Half of the hand grip round a dispenser's valve block, on the spout's side (+X), which also carries the spout. Heights are from the bottle's rim.

- Block: 38 mm diameter.
- Bottle nut: top at 3, with a lip 48.4 diameter up to 5.5.
- Clamping ring above: 53 diameter, skirt bore 48.6 from height 47 up, hub 39.8.
- Rear half: meets at the axis plane; pegs 1.9 x 3.2 at Y ±22.8, heights 8.5 and 39.
- Spout housing, lowered from above: begins just past X 27.5. Outside it is 12.6 in half-width there, with its top at 44.5; inside 10.6, narrowing to 10 at X 33.7, with its top at 42.5. Ribs 2.2 thick at X 29.6 start at Y ±8.8 and reach down to 12; a tab 2 x 8 at the same X reaches down to 39.
- Valve parts up to 12 wide leave along +X at height 24.5, and a 5 mm tube at 15. A clip is pushed down over the valve parts at X 34.1.
- Load: 7 N sideways on the spout's tip, 104 mm beyond the ribs.
- Acid vapour, ethanol wipes.
- 3,000 a year.

A thin shell with a grip and several guides suits injection moulding, and polypropylene stands the vapour. The wall is 2 mm: 53 mm outside, 49 inside, which slips over the nut's lip. A dent in each side, 3 mm deep, gives the fingers a hold.

At the top a deck closes to 40.6 mm round the ring's hub. Above it a rim of 48.2 mm diameter stands 3 mm high inside the ring's skirt, so the ring keeps the halves together. Bands inside widen at the seam, hug the block and carry the holes for the pegs.

Towards the spout a tongue runs out to X 33.7, with an opening for the valve parts. Its sides have grooves for the housing's ribs, with 0.05 mm of play and about 1.4 mm of wall left behind them. The side load makes 7 x 104 = 728 N mm, or some 37 N on each rib, about 1 MPa in the groove.

The mould parts at the seam. A slide from above forms the grooves and the tab's slot. A solid saddle at the tongue's root would be some 5 mm thick on both sides of the opening against the wall's 2 mm, and would sink and form voids. So it is hollowed from inside to a 2 mm wall: 10.6 mm in half-width, up to height 42.5 and out to X 25.5. The hollow widens towards the seam, so the core draws out of it. The tongue itself stays about 3 mm thick, where the housing hides a slight sink.

The tongue now stands on the saddle's 2 mm front wall. A rib's 37 N acts about 2 mm from the saddle's side, on some 25 mm of height: 6 x 37 x 2 / (25 x 2²) = 4.4 MPa in bending, which is little for polypropylene.

The part in FreeCAD (millimetres):

```python
"""Front shell."""

import FreeCAD as App
import Part
from FreeCAD import Vector
from math import cos, radians, sin, tan

WALL, DRAFT = 2, 1
SLOPE = tan(radians(DRAFT))
BLOCK_D = 38
PORT_Z = 24.5
SHELL_D, SHELL_Z, SHELL_TOP, SEAM = 53, 3.3, 46.5, 0.15
RIM_D, RIM_H, RING_HUB_D = 48.2, 3, 40  # the shells' rim inside the safety ring
DENT_DEPTH, DENT_R, DENT_SWEEP = 3, 19, 110
PEG_D, PEG_L, PEG_Y, PEG_ZS = 1.8, 3.2, 22.8, (8.5, 39)
CLIP_X = 34
ROOT_X = 27.5
ROOT_R = 12.6
BELLY_Z = 9.5
CREST_Z = 44.5
TAB_X = 29.6
TAB_Z = 39
TAB_T = 2
TAB_W = 8
RAIL_Y = 8.8
RAIL_Z = 12

ORIGIN, Y_AXIS, Z_AXIS = Vector(0, 0, 0), Vector(0, 1, 0), Vector(0, 0, 1)


def section(points):
    """A flat face through the points."""
    return Part.Face(Part.makePolygon([*points, points[0]]))


def spin(points):
    """Revolves a closed contour of (diameter, height) about Z, with its seam on -X."""
    return section([Vector(-d / 2, 0, z) for d, z in points]).revolve(ORIGIN, Z_AXIS, 360)


def solid(points):
    """Closes a contour on its axis."""
    return [(0, points[0][1]), *points, (0, points[-1][1])]


def beyond(x, shape):
    """The part of the shape on the +X side of x."""
    return shape.common(Part.makeBox(100, 200, 200, Vector(x, -100, -100)))


def arch(x, r, crest=CREST_Z, floor=BELLY_Z):
    """The spout's section across X: a round top on drafted flanks."""
    y, z = r * cos(radians(DRAFT)), crest - r + r * sin(radians(DRAFT))
    foot = y + (z - floor) * SLOPE
    left, right = Vector(x, -y, z), Vector(x, y, z)
    top = Part.Arc(left, Vector(x, 0, crest), right).toShape()
    sides = Part.makePolygon([right, Vector(x, foot, floor), Vector(x, -foot, floor), left])
    return Part.Wire([top, *sides.Edges])


def dents(inset=0):
    """The finger dents in both sides of the shells, from the YZ plane toward +X."""
    centre = SHELL_D / 2 - DENT_DEPTH + DENT_R
    ring_y = centre - DENT_SWEEP - DENT_R
    both = []
    for y, start in ((ring_y, 80), (-ring_y, 270)):
        middle = Vector(0, y, PORT_Z)
        dent = Part.makeTorus(DENT_SWEEP + DENT_R, DENT_R + inset, middle, Z_AXIS, 0, 360, 10)
        dent.rotate(middle, Z_AXIS, start)
        both.append(dent)
    return Part.makeCompound(both)


def shell_room():
    """The room inside the shells and their rim; the deck between closes round the safety ring's hub."""
    room = spin(solid([(SHELL_D - 2 * WALL, 0), (SHELL_D - 2 * WALL, SHELL_TOP - 2.6), (RING_HUB_D + 0.6, SHELL_TOP - 2),
                       (RING_HUB_D + 0.6, SHELL_TOP), (RIM_D - 2 * WALL, SHELL_TOP + 0.2), (RIM_D - 2 * WALL, SHELL_TOP + RIM_H + 1)]))
    return room.cut(dents(WALL))


def shell_half(outside):
    """The half on +X, with the pads for the pegs."""
    shell = spin(solid([(SHELL_D - 2 * WALL, SHELL_Z), (SHELL_D, SHELL_Z + 0.2), (SHELL_D, SHELL_TOP - 2), (SHELL_D - 2.6, SHELL_TOP - 0.4),
                        (RIM_D, SHELL_TOP - 0.3), (RIM_D - 0.1, SHELL_TOP + RIM_H), (RING_HUB_D, SHELL_TOP + RIM_H + 0.4)]))
    shell = shell.fuse(outside).cut(shell_room()).cut(dents())
    return beyond(SEAM, shell).fuse(peg_pads())


def peg_pads():
    # Two bands inside the wall, which widen at the seam to hug the block and carry the pegs
    bands = Part.makeCompound([
        spin([(BLOCK_D, z - 1.1), (SHELL_D - WALL, z - 2.2), (SHELL_D - WALL, z + 2.2), (BLOCK_D, z + 1.1)])
        for z in PEG_ZS])
    core_d = SHELL_D - 2 * WALL - 0.8
    core = spin(solid([(core_d, 0), (core_d, SHELL_TOP)]))
    length, near = SHELL_D / 2, BLOCK_D / 2 + 0.2
    far = near - length * SLOPE
    block = section([Vector(0, -near, 0), Vector(length, -far, 0), Vector(length, far, 0), Vector(0, near, 0)])
    core = core.common(block.extrude(Vector(0, 0, SHELL_TOP)))
    return beyond(0, bands.cut(core))


PEGS = [Vector(0, side * PEG_Y, z) for side in (-1, 1) for z in PEG_ZS]
SHELL_MOUTH = CLIP_X - 0.3


def shell_opening():
    r, crest = RAIL_Y - 1.5, CREST_Z - 2 * WALL
    return Part.makeLoft([arch(15, r + 0.3, crest + 0.3, BELLY_Z + 1.9), arch(SHELL_MOUTH, r, crest, BELLY_Z + 2.2)], True)


def saddle_room():
    # Hollows the saddle from inside to an even wall, against sinks and voids; it widens toward the seam for draft
    r, crest, floor = ROOT_R - WALL, CREST_Z - WALL, BELLY_Z + WALL
    return Part.makeLoft([arch(20, r + 0.15, crest + 0.15, floor - 0.15), arch(ROOT_X - WALL, r, crest, floor)], True)


def tab_slot():
    # Takes the spout housing's tab
    t, w = TAB_T + 0.3, TAB_W + 0.4
    return Part.makeBox(t, w, 30, Vector(TAB_X - 0.1 - t / 2, -w / 2, TAB_Z))


def rails(play=0):
    # Two tapered ribs in the spout housing slide down grooves in the tongue and take the spout's loads off the valve
    half_t = TAB_T / 2 + 0.1 + play
    y1, y2 = RAIL_Y - play, ROOT_R - play
    wires = []
    for z, inset in ((CREST_Z, 0), (RAIL_Z, (CREST_Z - RAIL_Z) * tan(radians(0.6)))):
        x1, x2 = TAB_X - half_t + inset, TAB_X + half_t - inset
        wires.append(Part.makePolygon([Vector(x1, y1 + inset, z), Vector(x2, y1 + inset, z), Vector(x2, y2 - inset, z),
                                       Vector(x1, y2 - inset, z), Vector(x1, y1 + inset, z)]))
    rail = Part.makeLoft(wires, True, True)
    return Part.makeCompound([rail, rail.mirror(ORIGIN, Y_AXIS)])


saddle = Part.makeLoft([arch(20, ROOT_R + 0.15, CREST_Z + 0.15, BELLY_Z - 0.15), arch(ROOT_X, ROOT_R)], True)
r, crest = ROOT_R - WALL - 0.1, CREST_Z - WALL - 0.1  # the tongue that carries the spout housing
tongue = Part.makeLoft([arch(ROOT_X, r, crest, BELLY_Z + 0.2), arch(SHELL_MOUTH, r - 0.6, crest - 0.1, BELLY_Z + 0.3)], True)

shell = shell_half(saddle.fuse(tongue))
for tool in (shell_opening(), saddle_room(), tab_slot(), rails(0.05)):
    shell = shell.cut(tool)
for peg in PEGS:
    shell = shell.cut(Part.makeCylinder(PEG_D / 2, PEG_L + 0.3, peg, Vector(1, 0, 0)))

result = shell.removeSplitter()
Part.show(result)
```
